- Job: when a robot vacuum's dust bin is unlatched, two of these lift it 15 mm into the user's hand.
- Datum: the part's lower end, with the bin latched.
- Guide: a fixed plastic post on the axis, 5.0 mm across at its top at 23 mm and widening downward by 0.7° a side.
- On the post's top: a washer 7 mm across and 0.8 thick, under a screw head 4.2 across and 1.8 high. The washer ends the stroke.
- Spring below: 8.5 mm outside, 0.8 wire; 17 N latched, 8 N at full stroke.
- Bin: a rib 2.1 mm wide at its foot rests at 26 mm, across the axis.
- No upkeep, some dust; 300,000 a year.

The post, washer and screw stand where the bin's rib must be pushed, so the part is a sleeve that surrounds them. It is 26 mm long. The bore changes at 8 mm: below, about 6 mm across, it guides on the post; above, 7.4 to 7.8 mm, it clears the washer. The shoulder between them meets the washer after 23 − 8 = 15 mm.

Latched, the upper end stands 0.4 mm over the screw's head, so the rib touches only the sleeve. The outside tapers from 10.6 mm at the top to 10 at the foot, where a ring 2 mm wide rests on the spring.

Acetal slides on the plastic post without grease. The sleeve is injection moulded and parted at its upper end, and both bores taper downward with the core.

CAD program (FreeCAD, mm):

```python
"""Ejector. A sleeve on a post of the base, whose washer ends its stroke; z = 0 rests on its spring."""

from math import radians, tan
import FreeCAD as App
import Part
from FreeCAD import Vector

BASE_WALL = 2.5
DRAFT = 0.7
SMALL_BOSS_D = 5.0
FOOT_Z = 13
EJECTOR_D = 10.6
EJECTOR_BUSH = 8
EJECTOR_STROKE = 15
EJECTOR_SPRING_L = 21


def lean(z0, z1, draft=DRAFT):
    return abs(z1 - z0) * tan(radians(draft))


def post(x, y, d, z0, z1, draft=DRAFT):
    """d across at z0, narrowing toward z1."""
    return Part.makeCone(d / 2, d / 2 - lean(z0, z1, draft), abs(z1 - z0), Vector(x, y, z0), Vector(0, 0, z1 - z0))


FLOOR_Z = FOOT_Z + BASE_WALL
EJECTOR_Z = FLOOR_Z + EJECTOR_SPRING_L
EJECTOR_POST = EJECTOR_Z + EJECTOR_BUSH + EJECTOR_STROKE
EJECTOR_TOP = EJECTOR_POST + 3

length = EJECTOR_TOP - EJECTOR_Z
sleeve = post(0, 0, EJECTOR_D, length, 0)
sleeve = sleeve.cut(post(0, 0, 7.8, length, EJECTOR_BUSH))
sleeve = sleeve.cut(post(0, 0, SMALL_BOSS_D + 1, EJECTOR_BUSH, 0))

result = sleeve
Part.show(result)
```
